- Liquid body of a four-station valve manifold; 100 a year.
- Millimetres from the centre of the underside: x right, y back, z up.
- Ends, x ±140, z 55.5: pipe fittings, 16 bore, flanges 31.8 square with R15 lower corners, sunk 3.8 on O-rings 22 × 2. Leg screws, M4 on 42 × 27.5, enter 6.35 × 55 cross-tapped rods.
- Front, y −29, z 20, x ±36.2 and ±108.6: outlet blocks, 16 bore, flanges 31.8 square with R4 corners, sunk 3.8 on O-rings 22 × 2; M4 screws on 46 × 27.5 in M6 × 12 bushes.
- Below, same x: actuators with 43.8 noses, 34 diaphragms, rim O-rings 40 × 2 at z 8.5, 20° poppets closing 16 bores at z 23.5, collars at z −13, M56 × 2 nuts engaging 10, 2 mm keys at y ±24.5, 6.3 lock pins 22.5 right and back.
- Water, isopropanol, dilute HF; 4.1 bar, 5 to 90 °C, 30 l/min, circulating when shut. No metal contact.

Acid and the ban on metal lead to PTFE, milled from slab because 100 a year pays for no mould.

- The block is 280 × 58 × 76 mm. A straight 16 mm gallery keeps the supply circulating; 30 l/min runs through it at 2.5 m/s.
- The valve chambers lie below the gallery, so gas above a shut seat vents upward into the moving liquid.
- Each seat stands on a 20 mm ring. The outlet bore stops 15 mm deep, 4 mm short of that ring.
- PTFE creeps under a screw thread, so the M4 screws pull on metal: bushes at the front, and rods in 6.5 mm cross holes at the ends. Those holes stay 2.5 mm clear of the gallery. The bushes' own M6 threads still load the PTFE, with about 625 / (π × 6 × 12 / 2) = 5.5 MPa in shear, so their hold is to be tested.
- The actuators hang on M56 × 2 bosses, 13 mm long. Liquid pushes with 0.41 × 1521 = 623 N. About 8 mm of full thread gives π × 53.5 × 8 / 2 = 672 mm², so 0.9 MPa in shear.
- Square pockets stop the flanges turning when tube nuts are tightened.

CAD program (build123d, mm):

```python
"""Header."""

from math import radians, tan
from types import SimpleNamespace as Sizes
from build123d import *

LARGE = Sizes(thread=25.4, pitch=25.4 / 20, nose=20.5, bore=16)  # 3/4 in flare for PFA tube, 1-20 UNEF
SMALL = Sizes(thread=19.05, pitch=25.4 / 20, nose=14.5, bore=9.65)  # 1/2 in flare, 3/4-20 UNEF
PITCH = {4: 0.7, 5: 0.8, 6: 1}  # metric coarse
SCREW = 4
SCREW_HOLE = 4.5
PLAY = 0.2
EDGE = 0.5
HEADER_L = 280
HEADER_D = 58
HEADER_H = 76
STATION_PITCH = 72.4
STATIONS = [(i - 1.5) * STATION_PITCH for i in range(4)]
GALLERY_Z, OUTLET_Z = 55.5, 20
BOSS_D, BOSS_PITCH, BOSS_H = 56, 2, 13
BOSS_LEAD = 1.5  # into the bore, for rim and nose seal
FLANGE_D, FLANGE_T = 32, 4  # of fittings and blocks
NIP = 0.2  # each flange stands proud, so that its screws spring the plates onto it
POCKET = FLANGE_T - NIP
FLANGE_R = 4  # the corners of a flange take the torque of the flare nut
FACE_RING = 22
FACE_CORD = 2
FACE_GROOVE_W, FACE_GROOVE_H = 2.7, 1.5
INSERT_D = 6
INSERT_DEPTH = 13.5
NUT_ROD_HOLE = 6.5
NUT_ROD_L = 55
NUT_ROD_X = 129.5
END_HOLE_DEPTH = 17
FORK_SCREWS = 46
SCREW_ROWS = 27.5
LEG_SCREWS = 42
END_FLANGE_R = 15
SUPPLY = Sizes(
    cap_d=44, cap_z=81.5, cap_h=13, cap_edge=0.5,
    rim=44, chamber=34, seat=LARGE.bore, land=1.5, seat_h=5, reach=15, lift=4, neck=10, disc=21,
    rod=12, rod_seal=30, bore=36, floor=40.5, piston=46, mouth=59, thread=41, spigot=9,
    tail=23, stop=77.5, stem=9, top=82, screw=6, screw_l=25,
    roof=89.5, wire=3.5, coil=32, turns=5, free=60)  # 278 N shut, checked to 5%, 323 N open
PURGE = Sizes(
    cap_d=37, cap_z=26, cap_h=40, cap_edge=1, stem=8, top=67.8, screw=SCREW, screw_l=10,
    rim=33, chamber=25, seat=SMALL.bore, land=1, seat_h=2, reach=15, lift=2.5, neck=8.5, disc=16.5,
    rod=10, rod_seal=14, bore=30, floor=20, piston=21, mouth=49, tail=18, stop=60,
    thread=34, spigot=24,  # the spring is slack four turns before the cap comes off
    roof=60, wire=2.8, coil=25, turns=5.5, free=50)  # 170 N shut, checked to 5%, 192 N open
SUPPLY_LEVEL = 8.5
SEAT_ANGLE, SEAT_WALL = 20, 2
PISTON_H = 8
COLLAR_Z = SUPPLY_LEVEL + BOSS_H
KEY_D = 2
KEY_DEPTH = 8
KEY_CIRCLE = 49
KEYS = [(0, side * KEY_CIRCLE / 2) for side in (-1, 1)]
LOCK_AT = 22.5
LOCK_D = 6.3
PICK_D, PICK_Z = 4, 6  # through this hole a pick lifts the pin
LOCK_DEPTH = 19
SUPPLY.fitted, PURGE.fitted = (v.roof - v.piston - PISTON_H for v in (SUPPLY, PURGE))
UP = (Align.CENTER, Align.CENTER, Align.MIN)
DOWN = (Align.CENTER, Align.CENTER, Align.MAX)


def turned(profile):
    """A solid of revolution about z from (diameter, z) corners; a point marked "arc" is the middle of one."""
    points = [(p[0] / 2, *p[1:]) for p in profile]
    with BuildPart() as solid:
        with BuildSketch(Plane.XZ):
            with BuildLine():
                for a, b, c in zip(points[-1:] + points, points, points[1:] + points):
                    if "arc" in b:
                        ThreePointArc(a, b[:2], c)
                    elif "arc" not in c:
                        Line(b, c)
            make_face()
        revolve(axis=Axis.Z)
    return solid.part


def grid(a, b, x=0, y=0):
    return [(x + i * a / 2, y + j * b / 2) for i, j in ((-1, -1), (1, -1), (1, 1), (-1, 1))]


def drill_point(d):
    return d / 2 / tan(radians(59))


def core_depth(d, depth):
    return depth + 3 * PITCH[d]


def drilled(d, depth):
    return turned([(0, 0), (d, 0), (d, -depth), (0, -depth - drill_point(d))])


def tapped(d, depth):
    core, bottom = d - PITCH[d], -core_depth(d, depth)
    return turned([(0, 0), (d, 0), (d, -depth), (core, -depth), (core, bottom), (0, bottom - drill_point(core))])


def face_groove(ring=FACE_RING):
    outer = ring + 2 * FACE_CORD
    inner = outer - 2 * FACE_GROOVE_W
    return turned([(inner, 0), (outer, 0), (outer, -FACE_GROOVE_H), (inner, -FACE_GROOVE_H)])


def flange_face(size, lower=FLANGE_R):
    """Outline of a flange, or of the opening that keys it."""
    with BuildSketch() as face:
        Rectangle(size, size)
        for side, radius in ((0, lower), (-1, FLANGE_R)):
            fillet(face.vertices().group_by(Axis.Y)[side], radius + (size - FLANGE_D) / 2)
    return face.sketch


def flange_seat(lower=FLANGE_R):
    """Pocket with an O-ring groove in its floor."""
    with BuildPart() as seat:
        extrude(flange_face(FLANGE_D, lower), -POCKET)
        with Locations((0, 0, -POCKET)):
            add(face_groove())
    return seat.part


def seat_cone(v, d):
    """Height of the sealing cone at diameter d."""
    return -v.reach + (d / 2 - v.seat / 2 - v.land) * tan(radians(SEAT_ANGLE))


def seat_land(v):
    return [(d, seat_cone(v, d)) for d in (v.seat + 2 * v.land, v.seat)]


def chamber(v, mouth):
    """Section of a wet chamber: rim seat with its O-ring groove, and the raised valve seat."""
    lip, ring, floor = v.rim - 2 * FACE_GROOVE_W, v.seat + 2 * SEAT_WALL, -v.reach - v.seat_h
    return [(0, mouth[0][1]), *mouth, (v.rim, -FACE_GROOVE_H), (lip, -FACE_GROOVE_H), (lip, 0), (v.chamber, 0), (v.chamber, floor),
            (ring, floor), (ring, -v.reach), *seat_land(v), (0, seat_cone(v, v.seat))]


OUTLETS = [Location((x, -HEADER_D / 2, OUTLET_Z), (90, 0, 0)) for x in STATIONS]
ENDS = [Rot(0, 0, turn) * Location((0, -HEADER_L / 2, GALLERY_Z), (90, 0, 0)) for turn in (-90, 90)]
NUT_RODS = [Location((x, HEADER_D / 2, z), (-90, 0, 0)) for x, z in grid(2 * NUT_ROD_X, SCREW_ROWS, 0, GALLERY_Z)]
CHAMBERS = [Location((x, 0, SUPPLY_LEVEL), (180, 0, 0)) for x in STATIONS]
LOCKS = [(x + LOCK_AT, LOCK_AT) for x in STATIONS]
SUPPLY_CHAMBER = chamber(SUPPLY, [(SUPPLY.rim + 2 * EDGE, COLLAR_Z), (SUPPLY.rim, COLLAR_Z - BOSS_LEAD)])
OUTLET_DEPTH = HEADER_D / 2 - SUPPLY.chamber / 2 + 3  # short of the seat

with BuildPart() as header:
    Box(HEADER_L, HEADER_D, HEADER_H, align=UP)
    with Locations(*[(x, 0) for x in STATIONS]):
        Cylinder(BOSS_D / 2, BOSS_H, align=DOWN)
    chamfer(header.edges().group_by(Axis.Z)[0], BOSS_PITCH / 2)
    with Locations(ENDS[0]):
        Hole(LARGE.bore / 2)
    with Locations(*CHAMBERS):
        add(turned(SUPPLY_CHAMBER), mode=Mode.SUBTRACT)
        add(drilled(SUPPLY.seat, GALLERY_Z - SUPPLY_LEVEL - 1), mode=Mode.SUBTRACT)
        with Locations(*[(*key, COLLAR_Z) for key in KEYS]):
            add(drilled(KEY_D + 2 * PLAY, KEY_DEPTH), mode=Mode.SUBTRACT)
    with Locations(*ENDS):
        add(flange_seat(END_FLANGE_R), mode=Mode.SUBTRACT)
    with Locations(*OUTLETS):
        add(flange_seat(), mode=Mode.SUBTRACT)
        Cylinder(LARGE.bore / 2, OUTLET_DEPTH, align=DOWN, mode=Mode.SUBTRACT)
        with GridLocations(FORK_SCREWS, SCREW_ROWS, 2, 2):
            add(tapped(INSERT_D, INSERT_DEPTH), mode=Mode.SUBTRACT)
    with Locations(*ENDS), GridLocations(LEG_SCREWS, SCREW_ROWS, 2, 2):
        add(drilled(SCREW_HOLE, END_HOLE_DEPTH), mode=Mode.SUBTRACT)
    with Locations(*NUT_RODS):
        Cylinder(NUT_ROD_HOLE / 2, NUT_ROD_L, align=DOWN, mode=Mode.SUBTRACT)
    with Locations(*LOCKS):
        Cylinder((LOCK_D + PLAY) / 2, LOCK_DEPTH, align=UP, mode=Mode.SUBTRACT)
        with Locations(Location((0, 0, PICK_Z), (-90, 0, 0))):
            Cylinder(PICK_D / 2, HEADER_D / 2, align=UP, mode=Mode.SUBTRACT)

result = header.part
```
